The rear half of a toy robot's helmet closes against a front half on the plane through the neck's axis and both ears. Measured up from the top of the torso's collar, the front half offers bosses of 5.4 mm for 2.6 × 8 tapping screws at 56.2 and 5.6 mm, on the middle line, with tips 11 and 12 mm in front of that plane, and lips along both edges, 0.8 mm inside the skin, that reach 1 mm past the plane from 4.2 to 23.2 mm and from 51.2 mm up, where they end 4 mm short of the middle line; each ear has a square stem of 6.4 mm, standing on its corner, at 37.2 mm, seated 29.6 mm out, with a 16 mm flange on its end inside the helmet; and a 5 mm LED with a 5.8 mm flange must shine forward from 26.2 mm. The collar has a 33.9 mm bore and is about 3 mm thick, and below it a spring frame with noses 32.6 mm apart should rub on the neck. The head turns 45° each way by hand, between stops in the torso that stand 55° before and behind the left ear, must not pull out at 90 N, and lets the lamp's two wires down into the torso. 100,000 a year.

This half has to close the head, carry the lamp and form half of the neck. I mould it in ABS, 1.5 mm thick, with its open side to the core.

The neck is a hollow spigot, 33.4 mm across and open below for the wires. The spring's noses press 0.4 mm into its path, which gives the friction. A flange of 38 mm sits under the collar and overlaps it by 2 mm all round, so a pull on the head loads plastic and not a screw. Half of a lug on the seam limits the turn.

Two tubes of 8.2 mm reach forward past the seam to the front half's bosses, fit over their tips by 1 mm and hide the screw heads at the back. Notches on the seam take the ears' stems, so each ear is trapped on closing. The lamp's flange is glued into a post with a slit below for its wires.

The model, in build123d:

```python
"""Helmet back. z counts from the floor on which the robot stands: the collar's top lies at z = 304.8. The face looks toward -y, and the seam is y = 0."""

import math
from bisect import bisect
from functools import cache, partial
from itertools import accumulate
from build123d import *

ARC = "arc"  # in place of a corner radius: an arc runs through this point, from the one before to the next
WALL = 1.5
SHELL_DRAFT, END_DRAFT, RIB_DRAFT = 2, 1, 0.6
PARTING = -1.2  # the mould's parting runs this deep inside a shell's wall
LIP_IN, LIP_HIGH, LIP_PLAY = 0.8, 1, 0.1  # a lip on each front shell, so far inside its skin, laps into the back shell; its stretches are boxes (x from, to, z from, to)
LINE_WIDTH, LINE_DEPTH = 0.8, 0.4  # panel lines
GLUE_GAP = 0.05
PILOT_D, PILOT_DEPTH, CLEAR_D = 2.05, 7.6, 2.9
BOSS_D, WELL_D, TUBE_D, WELL_FLOOR, SPIGOT = 5.4, 5.6, 8.2, 1.8, 1
HELMET = [(305.2, 21.3, 20.5, 20.5), (310, 23.2, 24, 23), (320, 26.8, 27.5, 27), (332, 28.5, 29, 29), (345, 28.8, 29, 30), (356, 27.5, 26.5, 28),
          (366, 22, 21, 22), (373, 13.5, 14, 14), (378, 3, 4, 4)]
HELMET_FULLNESS = 2.2
JAW_HIGH = 0.7
JAW_PLATE = [(-0.8, 315.6), (6, 316), (8.6, 327.5), (6, 333), (-0.8, 333.2)]  # (from the seam, z), under the ear
NAPE_LINE = [(17, 322), (20, 345, 20), (14, 366)]
EAR_Z, EAR_SEAT, EAR_R, EAR_KEY = 342, 29.6, 12, 4.5
NECK_R, NECK_END, NECK_FLANGE_R, NECK_FLANGE = 16.7, 292.6, 19, (299.5, 301.2)
NECK_LUG_R, NECK_LUG_HALF = 21.5, 10
HEAD_SCREWS = [(0, -11, 361), (0, -12, 310.4)]  # where the boss meets the screw's tube
HEAD_LAMP = (0, 9, 331)
HELMET_LIPS = [(4, 32, 356, 380), (18, 32, 309, 328)]
LED_FLANGE = 5.8
FRONT, BACK = -1, 1  # the two sides of a shell's seam, along y


def polar(radius, angle, centre=(0, 0)):
    return centre[0] + radius * math.cos(math.radians(angle)), centre[1] + radius * math.sin(math.radians(angle))


def flipped(points):
    return [(-p[0], *p[1:]) for p in points]


def box_outline(u0, u1, v0, v1, radius=0):
    return [(u0, v0, radius), (u1, v0, radius), (u1, v1, radius), (u0, v1, radius)]


def shifted(points, by, closed=True):
    """A line of points (u, v, corner radius) moved to its right."""
    flat, out = [Vector(*p[:2]) for p in points], []
    for k, p in enumerate(flat):
        a, b = (p - flat[k - 1]).normalized(), (flat[(k + 1) % len(flat)] - p).normalized()
        a, b = (b if not closed and k == 0 else a), (a if not closed and k == len(flat) - 1 else b)
        spot = p + Vector(a.Y + b.Y, -a.X - b.X) * (by / (1 + a.dot(b)))
        radius = points[k][2] if len(points[k]) > 2 else 0
        out.append((spot.X, spot.Y, radius if radius in (0, ARC) else max(radius + by * math.copysign(1, a.cross(b).Z), 0.2)))
    return out


def grown(points, by):
    area = sum(a[0] * b[1] - a[1] * b[0] for a, b in zip(points, points[1:] + points[:1]))
    return shifted(points if area > 0 else points[::-1], by)


def outline(points, plane=Plane.XY):
    """A closed wire through points (u, v, corner radius)."""
    flat, runs = [plane.from_local_coords((p[0], p[1], 0)) for p in points], []
    for k, p in enumerate(flat):
        before, after, radius = flat[k - 1], flat[(k + 1) % len(flat)], (*points[k], 0)[2]
        if radius in (0, ARC):
            runs.append((before, p, after) if radius else (p,))
            continue
        half = math.radians((before - p).get_angle(after - p)) / 2
        run = min(radius / math.tan(half), 0.48 * (before - p).length, 0.48 * (after - p).length)
        a, b = (before - p).normalized(), (after - p).normalized()
        runs.append((p + a * run, p + (a + b).normalized() * (run * (1 - math.sin(half)) / math.cos(half)), p + b * run))
    edges = []
    for run, following in zip(runs, runs[1:] + runs[:1]):
        if len(run) == 3:
            edges.append(Edge.make_three_point_arc(*run))
        if (following[0] - run[-1]).length > 1e-6:
            edges.append(Edge.make_line(run[-1], following[0]))
    return Wire(edges)


def sheet(axis, at):
    """The plane square to an axis; its u, v are y, z for "x", x, z for "y" and x, y for "z"."""
    return {"x": Plane.YZ.offset(at), "y": Plane.XZ.offset(-at), "z": Plane.XY.offset(at)}[axis]


def prism(points, axis, start, end, draft=0.0, true_at=None):
    """An outline drawn out along an axis. It narrows from start to end by the draft, and has its given size at true_at."""
    true_at, slope = start if true_at is None else true_at, math.copysign(math.tan(math.radians(draft)), (end - start) * draft)
    wires = [outline(grown(points, (true_at - at) * slope), sheet(axis, at)) for at in (start, end)]
    if not draft:
        return Solid.extrude(Face(wires[0]), sheet(axis, end).origin - sheet(axis, start).origin)
    return Solid.make_loft(wires, ruled=True)


def sector(radius, start, end, at, height):
    """A slice of a disc about z, between two angles."""
    return turned([(0, at), (radius, at), (radius, at + height), (0, at + height)], seam=(*polar(1, start), 0), angle=end - start)


def fused(shapes):
    return shapes[0].fuse(*shapes[1:]) if len(shapes) > 1 else shapes[0]


def paired(shapes):
    """Shapes of the left side with those of the right."""
    return [*shapes, *(shape.mirror(Plane.YZ) for shape in shapes)]


def turned(profile, origin=(0, 0, 0), axis=(0, 0, 1), seam=None, angle=360):
    """A profile of (radius, height, corner radius) revolved about an axis."""
    axis = Vector(axis).normalized()
    seam = Vector(seam) if seam else Plane(origin, z_dir=axis).x_dir
    return Solid.revolve(Face(outline(profile, Plane(origin, x_dir=seam, z_dir=seam.cross(axis)))), angle, Axis(origin, axis))


def rod(d, start, end, d_end=None):
    start, end = Vector(start), Vector(end)
    plane, length = Plane(start, z_dir=end - start), (end - start).length
    return Solid.make_cone(d / 2, d_end / 2, length, plane) if d_end and d_end != d else Solid.make_cylinder(d / 2, length, plane)


def post(d, tip, root, draft=RIB_DRAFT):
    """A round boss or core pin, d at its tip, that widens to its root."""
    return rod(d, tip, root, d + 2 * (Vector(root) - Vector(tip)).length * math.tan(math.radians(draft)))


def beyond(side, y=0.0):
    """All that lies on one side of a seam."""
    return Solid.make_box(400, 200, 600, Plane((-200, y - 200 * (side < 0), -100)))


def smooth(rows, count):
    """Rows at even steps, on curves that pass through the given ones without overshoot."""
    steps = [math.hypot(b[0] - a[0], max(abs(v - u) for u, v in zip(a[1:], b[1:]))) for a, b in zip(rows, rows[1:])]
    rates = [[(v - u) / h for u, v in zip(a, b)] for a, b, h in zip(rows, rows[1:], steps)]
    slopes = [rates[0], *([2 * p * q / (p + q) if p * q > 0 else 0 for p, q in zip(a, b)] for a, b in zip(rates, rates[1:])), rates[-1]]
    out = []
    for i in range(count):
        s, k = i * sum(steps) / (count - 1), 0
        while k < len(steps) - 1 and s > steps[k]:
            s, k = s - steps[k], k + 1
        t, h = s / steps[k], steps[k]
        out.append([(1 + 2 * t) * (1 - t) ** 2 * a + t * (1 - t) ** 2 * h * p + t * t * (3 - 2 * t) * b + t * t * (t - 1) * h * q
                    for a, b, p, q in zip(rows[k], rows[k + 1], slopes[k], slopes[k + 1])])
    return out


def offset_rows(rows, by):
    """Rows (z, half width, front, back, centre) of the surface that lies so far outside."""
    out = []
    for k, row in enumerate(rows):
        a, b = rows[max(k - 1, 0)], rows[min(k + 1, len(rows) - 1)]
        slopes = [(b[i] - a[i]) / (b[0] - a[0]) for i in (1, 2, 3)]
        mean = sum(slopes) / 3
        rise = -by * mean / math.hypot(1, mean)
        out.append((row[0] + rise, *(r + by * math.hypot(1, s) + s * rise for r, s in zip(row[1:4], slopes)), row[4]))
    return out


def arch(x, y, z, half, depth, fullness, lean=0.0, skew=0.0, tilt=0.0):
    """Half a section, from x + half round to x - half. Fullness 2 is an ellipse; its flanks lean in for draft, and its crown lies skew to the side."""
    lean = min(lean * abs(depth), 0.5 * half)
    turns = [k * math.pi / 200 for k in range(201)]
    rises = [math.sin(t) ** (2 / fullness) if 0 < k < 200 else 0 for k, t in enumerate(turns)]
    fine = [Vector(x + (half - lean * r) * math.copysign(abs(math.cos(t)) ** (2 / fullness), math.cos(t)) + skew * r ** 4, y + depth * r, z + tilt * abs(depth) * r) for t, r in zip(turns, rises)]
    run = [0, *accumulate((b - a).length for a, b in zip(fine, fine[1:]))]
    spots = [(bisect(run, s := run[-1] * k / 12) - 1, s) for k in range(1, 12)]
    points = [fine[0], *(fine[i] + (fine[i + 1] - fine[i]) * ((s - run[i]) / (run[i + 1] - run[i])) for i, s in spots), fine[-1]]
    ways = [Vector(-lean, way * depth, way * tilt * abs(depth)).normalized() * (run[-1] / 12) for way in (1, -1)]
    return Edge.make_spline(points, ways, parameters=list(range(13)), scale=False)


@cache
def half_body(rows, side, by=0.0, fullness=2.5, y=0.0, skew=0.0, ends=(0, 0), count=16):
    """One side of a sculpted body, lofted through rows (z, half width, front, back, centre x) and grown by so much. It reaches a little past its seam.
    y: the seam, or the seam as a function of z. ends: how far its bottom and top are moved out. With count=0 the rows are joined by straight flanks."""
    rows, seam, arches = [(*r, 0)[:5] for r in rows], y if callable(y) else lambda z: y, []
    past = (1.6 if callable(y) else 1) - 0.2 * by
    flank = shifted([(r[1], r[0]) for r in rows], by, False)
    laid = offset_rows(smooth(rows, count), by) if count else [(z, *(v + half - r[1] for v in r[1:4]), r[4]) for r, (half, z, _) in zip(rows, flank)]
    for k, near, move in ((0, 1, -ends[0]), (-1, -2, ends[1])):
        if move:
            share = (rows[k][0] + move - laid[k][0]) / (laid[near][0] - laid[k][0])
            laid[k] = [u + (v - u) * share for u, v in zip(laid[k], laid[near])]
    for z, half, front, back, x in laid:
        tilt = math.tan(math.radians(END_DRAFT)) * (1 - 2 * (z - laid[0][0]) / (laid[-1][0] - laid[0][0]))
        depth = side * ((back if side > 0 else front) + past)
        arches.append(arch(x, seam(z) - side * past, z, half, depth, fullness, math.tan(math.radians(SHELL_DRAFT)), skew, tilt))
    chords = [Edge.make_line(edge @ 1, edge @ 0) for edge in arches]
    if callable(y):
        return Solid.make_loft([Wire(pair) for pair in zip(arches, chords)])
    skin = Shell.make_loft([Wire([edge]) for edge in arches], ruled=not count)
    rims = [edge for edge in skin.edges() if abs((edge @ 0.5).Y - y + side * past) < 0.01]
    return Solid(Shell([*skin.faces(), *(Face(Wire([arches[k], chords[k]])) for k in (0, -1)), Face(Wire([*rims, chords[0], chords[-1]]))])).fix()


def lines(paths, axis, start, end, width=LINE_WIDTH):
    """Thin walls along open paths, to cut panel lines with."""
    return [prism(shifted(p, width / 2, False) + shifted(p, -width / 2, False)[::-1], axis, start, end) for p in paths]


def both(outlines):
    return [side for points in outlines for side in (points, flipped(points))]


def seam_strips(skin, outer, inner, stretches, y, start, end, wider=0.0):
    """What lies between two offsets of a skin on its seam, drawn out along y. skin: the body, as a function of its offset."""
    plane = Face.make_rect(800, 800, sheet("y", y))
    band = (skin(outer) & plane) - (skin(inner) & plane)
    faces = [face for box in stretches for face in (band & Face(outline(grown(box_outline(*box), wider), sheet("y", y)))).faces()]
    return [Solid.extrude(Pos(0, start) * face, (0, end - start, 0)) for face in faces]


def laps(skin, side, stretches, y=0.0):
    """The lips of a front shell, or the rebates that take them in a back shell. skin: the body, as a function of side and offset."""
    if side == FRONT:
        return seam_strips(partial(skin, side), -LIP_IN, 0.05 - WALL, stretches, y, -0.3, LIP_HIGH)
    return seam_strips(partial(skin, side), LIP_PLAY - LIP_IN, -WALL - 0.2, stretches, y, -0.3, LIP_HIGH + LIP_PLAY, 3 * LIP_PLAY)


LAP = {FRONT: Mode.ADD, BACK: Mode.SUBTRACT}


def screw_tube(at, way=(0, 1, 0), reach=62, nose=False):
    """The tube in which a screw's head sits, and its hollow. Its socket takes the tip of the other half's boss; one with a nose, not used here, ends in a spigot instead."""
    wider = reach * math.tan(math.radians(RIB_DRAFT))
    tip = [(0, 0), (BOSS_D / 2, 0), (BOSS_D / 2, SPIGOT), (TUBE_D / 2, SPIGOT)] if nose else [(0, -SPIGOT), (TUBE_D / 2, -SPIGOT)]
    socket = [(0, -2), (CLEAR_D / 2, -2)] if nose else [(0, -2), (WELL_D / 2, -2), (WELL_D / 2, 0), (CLEAR_D / 2, 0)]
    floor = WELL_FLOOR + 0.4 * nose
    return (turned([*tip, (TUBE_D / 2 + wider, reach), (0, reach)], at, way),
            turned([*socket, (CLEAR_D / 2, floor), (WELL_D / 2, floor), (WELL_D / 2 + wider, reach + 2), (0, reach + 2)], at, way))


def screw_boss(at, way=(0, 1, 0), reach=30, shoulder=False, tall=False):
    """The boss that a screw cuts its thread in, and its pilot hole. One with a shoulder is stouter; that and a tall one are cored deeper."""
    wider, root, deep = reach * math.tan(math.radians(RIB_DRAFT)), BOSS_D / 2 + 0.5 * shoulder, PILOT_DEPTH + 11 * (shoulder or tall)
    step = [(BOSS_D / 2, -SPIGOT), (root, -SPIGOT)] * shoulder
    return (turned([(0, 0), (BOSS_D / 2 - 0.3, 0), (BOSS_D / 2, -0.4), *step, (root + wider, -reach), (0, -reach)], at, way),
            turned([(0, 0.5), (PILOT_D / 2 + 0.5, 0.5), (PILOT_D / 2, -0.4), (PILOT_D / 2 - deep / 105, -deep), (0, -deep)], at, way))


def screw_mounts(places, side, **kind):
    """Bosses in a front half or tubes in a back half: all their solids, and all their hollows."""
    return zip(*((screw_boss if side == FRONT else screw_tube)(at, **kind) for at in places))


def helmet_skin(side, by):
    return half_body(tuple(HELMET), side, by, HELMET_FULLNESS, ends=(min(by, 0), 0))


@cache
def helmet_body(side, by):
    """Helmet, ear seats and neck spigot."""
    seat = turned([(0, 18), (EAR_R + 0.6 + by, 18), (EAR_R + by, EAR_SEAT - 0.5 + by), (0, EAR_SEAT + by)], (0, 0, EAR_Z), (1, 0, 0), (0, -side, 0))
    neck = turned([(0, NECK_END - 3.6 + by), (NECK_R + by, NECK_END + 0.4 + by), (NECK_R + by, HELMET[1][0] - 1), (0, HELMET[1][0] - 1)], seam=(0, -side, 0))
    return fused([helmet_skin(side, by), *paired([seat]), neck])


def ear_key(by=0.0):
    """An ear's square stem, standing on its corner, which keeps the ear from turning."""
    half = EAR_KEY + by
    return [(half, EAR_Z), (0, EAR_Z + half), (-half, EAR_Z), (0, EAR_Z - half)]


def ear_notches():
    return paired([prism(ear_key(0.1), "x", EAR_SEAT - 4, EAR_SEAT + 2)])


@cache
def helmet_core(side):
    return helmet_body(side, PARTING) + beyond(-side, 0.5 * side)


@cache
def helmet_laps(side):
    return paired(laps(helmet_skin, side, HELMET_LIPS))


def neck_lug_sweep(swing):
    return sector(NECK_LUG_R + 0.2 * bool(swing), -NECK_LUG_HALF - swing, NECK_LUG_HALF + swing, NECK_FLANGE[0] - 0.2 * bool(swing),
                  NECK_FLANGE[1] - NECK_FLANGE[0] + 0.4 * bool(swing))


def helmet_half(side, reliefs, inside=()):
    low, high = NECK_FLANGE
    bosses, holes = screw_mounts(HEAD_SCREWS, side)
    with BuildPart() as half:
        add(helmet_body(side, 0))
        add(turned([(15, low), (NECK_R, low), (NECK_FLANGE_R, low + 0.15), (NECK_FLANGE_R, high - 0.15), (NECK_R, high), (15, high)], seam=(0, -side, 0)))
        add(neck_lug_sweep(0))
        add(helmet_skin(side, 0.5) & prism(box_outline(-2.6, 2.6, 357.4, 385), "y", -2 * side, 40 * side, RIB_DRAFT, 0))  # ridge over the crown
        add(helmet_skin(side, JAW_HIGH) & prism([(side * y, z) for y, z in JAW_PLATE], "x", -40, 40))
        for relief in reliefs:
            add(relief)
        add(helmet_body(side, -WALL), mode=Mode.SUBTRACT)
        add(beyond(side), mode=Mode.INTERSECT)
        add(fused([*bosses, *inside]) & helmet_core(side))
        add([*holes, *ear_notches()], mode=Mode.SUBTRACT)
        add(helmet_laps(side), mode=LAP[side])
    return half.part


@cache
def make_helmet_back():
    x, y, z = HEAD_LAMP
    with BuildPart() as helmet:
        add(helmet_half(BACK, [], [post(8.6, (x, y - 1.6, z), (x, 40, z))]))
        # the lamp's flange is glued into a post, whose slit lets the wires out below
        add(turned([(0, -3), (LED_FLANGE / 2 + GLUE_GAP, -3), (LED_FLANGE / 2 + GLUE_GAP, 0), (2.4, 0), (2.2, 17), (0, 17)], HEAD_LAMP, (0, 1, 0)), mode=Mode.SUBTRACT)
        add(prism(box_outline(x - 1.6, x + 1.6, z - 6, z), "y", y - 3, y + 16, RIB_DRAFT, y + 16), mode=Mode.SUBTRACT)
        add(Compound(lines(both([NAPE_LINE]), "y", 3, 35)) - helmet_skin(BACK, -LINE_DEPTH), mode=Mode.SUBTRACT)
    return helmet.part


result = make_helmet_back()
```
